We need 3,600 a year of the member that joins the two side walls of a muffle furnace's case at the top rear corner. Dimensions run from the middle of that corner's outer edge: x to the right seen from the front, then forward and down.

- The side walls' flanges end at x ±209.
- The top cover, 2.5 kg, lies on top. Its front-to-back size leaves its edge 19 mm forward of the corner, and two of its screws come at x ±189, 28 mm forward.
- A 20 mm flue rises at x 85, 48 mm forward. Round it, three 4.2 mm screws on a 23 mm radius project below the cover.
- The rear cover's top edge lies 49.5 mm down; its air slots begin 70.5 mm down. Cooling air must leave by the slots, not over the cover.
- During assembly the packed chamber is lowered past, and comes within 49 mm of the rear plane.

The corner needs a ledge for the top cover and a strip that closes the gap above the rear cover. A single folded angle gives both. It is 1.5 mm DC01 steel, 418 mm long to fit between the side flanges, laser-cut, folded, welded in and powder-coated.

- **Upright leg, 68 mm:** the rear cover overlaps it by 18.5 mm, which shuts the air in. It ends 2.5 mm above the first slot, so it blocks none.
- **Ledge, 36 mm:** the top cover rests on 17 mm of it, and the chamber still passes with 13 mm to spare.
- **Flue recess:** an arc of 28 mm radius is cut from the ledge's inner edge. The screws reach out to 23 + 2.1 = 25.1 mm, so they clear it by 2.9 mm. At the deepest point 20 mm of ledge remains.

Two 3.2 mm holes take the top cover's tapping screws.

The part in OpenSCAD (millimetres):

```openscad
// Rear rail.

$fn = 96;

WIDTH = 490;
DEPTH = 510;
SHEET = 1.5;
FLANGE = 36;
RAIL_H = 68;
PILOT = 3.2;
COVER_SCREWS = [for (p = [[189, 227], [218, 197]], i = [-1, 1], j = [-1, 1]) [i * p[0], j * p[1]]];
FLUE_X = 85;
FLUE_Y = 462;
EXHAUST_D = 62;

// Holes through the wall at each place.
module holes(places, d, reach = 4 * SHEET) {
    for (p = places)
        translate([p[0], p[1], -reach])
            cylinder(d = d, h = 2 * reach);
}

// Points of an arc around a centre, from one angle to another.
function arc(centre, r, start, end, steps = 24) =
    [for (i = [0 : steps])
        let (a = start + (end - start) * i / steps)
        centre + r * [cos(a), sin(a)]];

// A folded angle along x, with its flange toward +y and its leg down; origin in the middle of its outer edge.
// The inside radius is one thickness.
module angle(flange, leg, length, t = SHEET) {
    bend = [2 * t, -2 * t];
    rotate([90, 0, 90])
        linear_extrude(height = length, center = true)
            polygon(concat(
                [[0, -leg]],
                arc(bend, 2 * t, 180, 90),
                [[flange, 0], [flange, -t]],
                arc(bend, t, 90, 180),
                [[t, -leg]]
            ));
}

module sill() {
    angle(FLANGE, RAIL_H, WIDTH - 2 * FLANGE);
}

difference() {
    rotate([0, 0, 180]) sill();
    holes([for (p = COVER_SCREWS) [p[0], p[1] - DEPTH / 2]], PILOT);
    holes([[FLUE_X, FLUE_Y - DEPTH]], EXHAUST_D - 6);  // room for flue and screws
}
```
